- Holds two upright frame plates at a fixed distance, so that the suspension arms between them neither bind nor rattle.
- Datum: the point midway between the plates and midway between the two arm pivots.
- The plates are mild steel, 4 mm thick. Their inner faces lie 36 mm either side of the datum, and must end up 72 mm apart within 0.1 mm after the frame is welded.
- Arm pivots, 10 mm in diameter, run from plate to plate 40 mm above and below the datum. The arms' ends sweep to within 29 mm of it.
- Each plate can have an opening at the datum's height. The outer faces are open to the welder.
- Load along the gap: a braked wheel's 86 N at the ground, 140 mm below the datum. It thrusts the lower arm against one plate with 193 N, and the upper arm against the other with 107 N.
- Road spray; coated together with the frame.
- 100 a year.

The 0.1 mm is the hard part, since weld shrinkage moves plates by more than that. So the cut edge sets the distance. The web is laser-cut from 4 mm S235, which welds to the plates, with shoulders 72 mm apart that the plates are clamped against.

A tab 24 mm high goes on through each plate and ends flush with its outer face. The welds lie there, outside the gap. A laser leaves a small radius in an inside corner, which would hold the plate off its shoulder, so each of the four corners gets a 2 mm relief hole.

The web is 40 mm high and stays 9 mm clear of the arms' sweep. A 52 × 22 mm slot takes out weight and leaves 9 mm strips above and below. The lower arm thrusts 40 mm below the web's middle. Even if the web alone held that plate, the strips would carry 193 / (2 × 9 × 4) = 2.7 MPa of pull. Bending adds 193 × 40 / 889 = 8.7 MPa, with a section modulus of 4 × (40³ − 22³) / (6 × 40) = 889 mm³. That makes 11.4 MPa. A tab's root carries more, since the relief holes leave it 22 mm high: 193 / (22 × 4) + 193 × 40 / 323 = 26 MPa, with a section modulus of 4 × 22² / 6 = 323 mm³. S235 yields at 235.

CAD program (CadQuery, mm):

```python
"""Bulkhead web."""

import cadquery as cq

PLATE = 4
BULKHEAD_GAP = 72
WEB_H = 40
WEB_TAB = 24


def make_bulkhead_web():
    """Stands between two wishbone pivots; drawn flat, with x along the gap and y upward. The front bulkheads are clamped against its shoulders and its tabs are welded from outside, so the cut sets their gap, to 0.1."""
    return (
        cq.Workplane("XY")
        .box(BULKHEAD_GAP, WEB_H, PLATE)
        .union(cq.Workplane("XY").box(BULKHEAD_GAP + 2 * PLATE, WEB_TAB, PLATE))
        .faces(">Z")
        .workplane(origin=(0, 0, 0))
        .rect(BULKHEAD_GAP, WEB_TAB, forConstruction=True)
        .vertices()
        .hole(PLATE / 2)  # reliefs, so that the shoulders seat
        .faces(">Z")
        .workplane(origin=(0, 0, 0))
        .slot2D(BULKHEAD_GAP - 20, WEB_H - 18)
        .cutThruAll()
    )


result = make_bulkhead_web()
```
